- Stiffens the top of a coater's sheet cover from below, and carries the vacuum chamber and the post on which the lid swings.
- Datum (mm): the chamber's axis on this part's top face; y to the rear, z up.
- Cover: 1.5 sheet, lies on top; its sides are at x ±98.5.
- Chamber base: clamped down through the cover by M4 screws at x ±45, y ±20.
- Valve block, 50 × 32: hangs from the chamber base through this part, centred at y −36.
- Post, 30 × 20: stands on this part, centred at y 96, on M4 screws at x ±8.5. It aims the lid at the chamber. Leads pass down its middle in a 7 mm bush.
- Load: 15 N on the open lid's rim, 230 above this part, so 3.5 N m at the post.
- Rear panel: inner face at y 107.5, M3 at x ±65, z −16.5.
- Earth wire: M4 at x −45, y 82.
- 200 a year, indoors.

The post decides the thickness. Counted on a strip twice the post's width, less 16 mm of holes, its 3.5 N m gives 3,500 / (44 × 3² / 6) = 53 MPa in 3 mm sheet. In 1.5 mm it would be four times as much, and the lid would sway with it. I laser-cut and fold galvanised steel.

Ribs 17 mm deep along both sides stiffen the plate from front to rear. At the back, two tabs 24 mm wide turn down to meet the rear panel. The ribbed plate ends at y 97.5, which would leave the post's rear edge, at y 106, in the air. A tongue between the tabs therefore runs on to y 107. Slots 4 mm wide part it from the tabs, so that bending them doesn't pull the seat out of flat.

The valve block's opening is 53 × 35 mm, 1.5 mm clear all round. The post's screw holes are only 4.2 mm, because they aim the lid; the chamber's are 4.5 mm.

The part in CadQuery (millimetres):

```python
"""Deck."""

import cadquery as cq

CLEAR = {3: 3.4, 4: 4.5, 5: 5.2}
CLINCH = {3: (4.2, 6.3, 1.5), 4: (5.4, 7.9, 2)}  # hole, body, height
SHEET = 1.5
TOP_Z = 254
CEILING_Z = TOP_Z - SHEET
REAR_Y = 332
WALL_Y = REAR_Y - SHEET
FLANGE, TIP_R = 22, 2
SIDES = (-1, 1)
REAR_HIGH = [(s * 65, 236) for s in SIDES]  # x, z
DECK_X, DECK_Y, DECK_T = 85, 160, 3  # half width, front edge and thickness
DECK_RIB, DECK_TAB = 17, 24
AXIS_Y = 223
BASE_SCREWS = [(s * 45, t * 20) for t in SIDES for s in SIDES]  # about the axis
PORT_OFFSET = -36
PIVOT_Y = 319
POST_Y = PIVOT_Y
LEAD_HOLE = 7
POST_SCREWS, POST_SCREW_HOLE = [(s * 8.5, 0) for s in SIDES], 4.2  # close holes aim the lid at the chamber
MANIFOLD_SIZE = (50, 32, 34)
DECK_EARTH = (-45, 305)

# Carries chamber and post under the cover; its origin is the chamber's axis on its top face
front, rear, drop, relief = DECK_Y - AXIS_Y, WALL_Y - AXIS_Y, FLANGE + DECK_T, 3 * DECK_T + 1
tab_x = REAR_HIGH[1][0]
ribs = [
    (DECK_X, -DECK_RIB),
    (DECK_X, 0),
    (-DECK_X, 0),
    (-DECK_X, -DECK_RIB),
    (-DECK_X + DECK_T, -DECK_RIB),
    (-DECK_X + DECK_T, -DECK_T),
    (DECK_X - DECK_T, -DECK_T),
    (DECK_X - DECK_T, -DECK_RIB),
]
deck = (
    cq.Workplane("XZ", origin=(0, front, 0))
    .polyline(ribs)
    .close()
    .extrude(front - rear + relief)
    .edges("|Y")
    .edges(">>Z[-2]")
    .fillet(DECK_T)
    .edges("|Y and >Z")
    .fillet(2 * DECK_T)
    .edges("|X and <Z")
    .fillet(TIP_R)
)

# Two tabs for the rear panel, and the post's seat between them
tab = (
    cq.Workplane("YZ", origin=(-DECK_TAB / 2, 0, 0))
    .polyline([(0, 0), (rear, 0), (rear, -drop), (rear - DECK_T, -drop), (rear - DECK_T, -DECK_T), (0, -DECK_T)])
    .close()
    .extrude(DECK_TAB)
    .edges("|X")
    .edges(">>Z[-2]")
    .edges(">Y")
    .fillet(DECK_T)
    .edges("|X and >Y and >Z")
    .fillet(2 * DECK_T)
    .edges("|Y and <Z")
    .fillet(TIP_R)
)
for s in SIDES:
    deck = deck.union(tab.translate((s * tab_x, 0, 0)))
seat = (
    cq.Workplane("XY", origin=(0, 0, -DECK_T))
    .box(2 * (tab_x - DECK_T - 1) - DECK_TAB, rear - 0.5, DECK_T, centered=(True, False, False))
    .edges("|Z")
    .fillet(TIP_R)
)
deck = deck.union(seat)

# Openings for the manifold and the base's screws
manifold = (
    cq.Workplane("XY", origin=(0, PORT_OFFSET, -DECK_T))
    .box(MANIFOLD_SIZE[0] + 3, MANIFOLD_SIZE[1] + 3, DECK_T, centered=(True, True, False))
    .edges("|Z")
    .fillet(2)
)
deck = (
    deck.cut(manifold)
    .faces(">Z")
    .workplane(origin=(0, 0, 0))
    .pushPoints(BASE_SCREWS)
    .hole(CLEAR[4])
    .pushPoints([(0, POST_Y - AXIS_Y)])
    .hole(LEAD_HOLE + 0.5)
    .pushPoints([(x, y + POST_Y - AXIS_Y) for x, y in POST_SCREWS])
    .hole(POST_SCREW_HOLE)
    .pushPoints([(DECK_EARTH[0], DECK_EARTH[1] - AXIS_Y)])
    .hole(4)
)
rear_holes = (
    cq.Workplane("XZ", origin=(0, rear, 0))
    .pushPoints([(x, z - CEILING_Z) for x, z in REAR_HIGH])
    .circle(CLINCH[3][0] / 2)
    .extrude(DECK_T)
)

result = deck.cut(rear_holes)
```
